This is the front member of the base under a two-roll mixing mill for silicone. Lengths run from the base's left front corner, heights from the floor.

- It reaches 2660 mm to the right corner. At both corners it meets an end rail 120 wide and 80 high, cut at 45°.
- Legs carry it at 75, 410, 1645 and 2620; their tops are at 90.
- Two frame beds (495 and 1565) and four cross rails (1412, 1717, 2055 and 2445) butt against its back, 120 behind the front face. The beds' tops are at 170.
- The drive housing is bolted on top with M8 at 1745, 2145 and 2545, 27 behind the front face. A grease pump takes M8 at 155 and 325, 65 behind it.

The mill weighs 3700 kg, and half of that rests on this rail. Expect dripping grease. We build 60 a year.

Legs and beds leave 80 mm of height, and the longest free span is 1235 mm. I use S235 box tube, 120 x 80 x 8, sawn to length. Even with half the mill's weight in the middle of that span, the moment is 18.1 x 1.235/4 = 5.6 kN m. On a section modulus of about 67,000 mm³ that gives 83 MPa, well under the yield of 235.

The 8 mm wall also takes the bolts. An M8 thread gets six turns in it, so housing and pump need no nuts inside a closed tube. The five holes go through the top wall only, and are tapped after the base is welded, because welding would pull them out of place.

Both ends are mitred at 45°, from 2660 on the front face to 2420 at the back. The corner then closes both tubes without end caps. The finished base is painted.

The model, in OpenSCAD:

```openscad
// Front rail. Zero is the middle of the tube: the base's left front corner is at x = -1330, y = -60, and the floor at z = -130.
// LEFT_END, RIGHT_END, DRIVE_LEFT, PUMP_X and PUMP_Y are measured from the middle of the nip between the rolls.

$fn = 96;

SIDES = [-1, 1];
LEFT_END = -1030;
RIGHT_END = 1630;
HALF_DEPTH = 530;
RAIL_W = 120;
RAIL_H = 80;
RAIL_R = 12;
RAIL_WALL = 8;
BASE_MID = (LEFT_END + RIGHT_END) / 2;
PUMP_X = -790;
PUMP_Y = -450;
PUMP_BOLTS = [[-85, -15], [85, -15]];
SHEET = 2;
DRIVE_LEFT = 600;
PANEL_X = (DRIVE_LEFT + RIGHT_END) / 2;
ANGLE_BOLTS = [for (x = [-400, 0, 400]) [x, 25]];
eps = 0.5;

function shifted(points, du, dv) = [for (p = points) p + [du, dv]];

// A rectangle about zero, with rounded corners.
module oblong(u, v, r) {
    offset(r = r) square([u - 2 * r, v - 2 * r], center = true);
}

// Box tube along x.
module box_tube(w, h, wall, r, length) {
    rotate([90, 0, 90])
        linear_extrude(length, center = true)
            difference() {
                oblong(w, h, r);
                oblong(w - 2 * wall, h - 2 * wall, r - wall);
            }
}

// Box tube along x, mitred; its long side is at -y.
module base_rail(length, tapped) {
    difference() {
        box_tube(RAIL_W, RAIL_H, RAIL_WALL, RAIL_R, length);
        for (s = SIDES)
            linear_extrude(RAIL_H + 2 * eps, center = true)
                polygon([
                    [s * (length / 2 + eps), -RAIL_W / 2 - eps],
                    [s * (length / 2 + eps), RAIL_W / 2 + eps],
                    [s * (length / 2 - RAIL_W - eps), RAIL_W / 2 + eps]
                ]);
        for (p = tapped)
            translate([p.x, p.y, RAIL_H / 2 - RAIL_WALL - eps])
                cylinder(d = 8, h = RAIL_WALL + 2 * eps);  // M8
    }
}

module front_rail() {
    housing = shifted(ANGLE_BOLTS, PANEL_X - BASE_MID, SHEET - RAIL_W / 2);
    pump = shifted(PUMP_BOLTS, PUMP_X - BASE_MID, PUMP_Y + HALF_DEPTH - RAIL_W / 2);
    base_rail(RIGHT_END - LEFT_END, concat(housing, pump));
}

front_rail();
```
